At the back of a robot's elbow, a hollow shaft comes out of a greased gear room. A cap is needed to close the room round the shaft.

Datum: the casing's rear face, machined square to the shaft.
- Casing: bore 85 H7, outside diameter 106 mm, four M4 threads 10 mm deep on a 96 mm circle.
- Shaft: ground to 55 mm diameter, ending 12 mm behind the face with a 0.5 mm chamfer. It turns at up to 410°/s in both directions.
- Hoses pass through the shaft's bore, so nothing may cover its end.
- Inside the casing, the first 25 mm are free.
- Grease must stay in even when fresh grease is pumped in; dust must stay out.
- 1,500 a year.

A lip seal has to run true on the 55 mm shaft, so the cap needs a spigot. It enters the 85 H7 bore by 4 mm with 0.03 mm of play, and centres the seal.

I use a standard seal, 55 × 68 × 8. Its seat opens toward the gear room and ends at a shoulder of 58 mm bore on the outside. Pumped grease then pushes the seal against the shoulder and can't blow it out. The shoulder clears the shaft by 1.5 mm. The lip meets the shaft's end first, and a 0.5 mm chamfer is too small to spread it. So the cap goes on over a thin tapered sleeve, which is then drawn out through that gap.

The flange is 106 mm across like the casing and 12 mm thick, so it ends flush with the shaft and leaves the opening free. The four M4 heads sit in counterbores 4 mm deep with 8 mm of metal beneath. The spigot has play and doesn't seal, so the flange gets liquid sealant where it meets the casing.

The load is small, so 6061-T6 serves. It is turned from hollow bar, which saves boring out the middle, then drilled and painted.

The part in CadQuery (millimetres):

```python
"""Roll cap. z runs along the shaft into the casing, whose rear face is at z = 66; the cap's outer face is at z = 54."""

import cadquery as cq

CLEAR = {3: 3.4, 4: 4.5, 5: 5.5, 6: 6.6, 8: 9, 10: 11, 12: 13.5, 16: 18}  # ISO 273
LEAD_IN = 0.5
SLIP = 0.03
HYPOID_ROOM = 85
BARREL = (66, 290)
GEAR_CASE_R = 53

spigot_r = (HYPOID_ROOM - SLIP) / 2

# (radius, z): up the outside, then down the bore, with a lead-in on each edge that stands out
section = [
    (GEAR_CASE_R - LEAD_IN, 54),
    (GEAR_CASE_R, 54 + LEAD_IN),
    (GEAR_CASE_R, BARREL[0] - LEAD_IN),
    (GEAR_CASE_R - LEAD_IN, BARREL[0]),
    (spigot_r, BARREL[0]),
    (spigot_r, 70 - LEAD_IN),
    (spigot_r - LEAD_IN, 70),
    (68 / 2 + LEAD_IN, 70),
    (68 / 2, 70 - LEAD_IN),
    (68 / 2, 61),
    (58 / 2 + LEAD_IN, 61),
    (58 / 2, 61 - LEAD_IN),
    (58 / 2, 54 + LEAD_IN),
    (58 / 2 + LEAD_IN, 54),
]

cap = cq.Workplane("XZ").polyline(section).close().revolve(360, (0, 0), (0, 1))

# screws
cap = (
    cap.faces("<Z")
    .workplane(origin=(0, 0, 54))
    .polarArray(96 / 2, 45, 360, 4)
    .cboreHole(CLEAR[4], 8, 4, 13)
)

result = cap
```
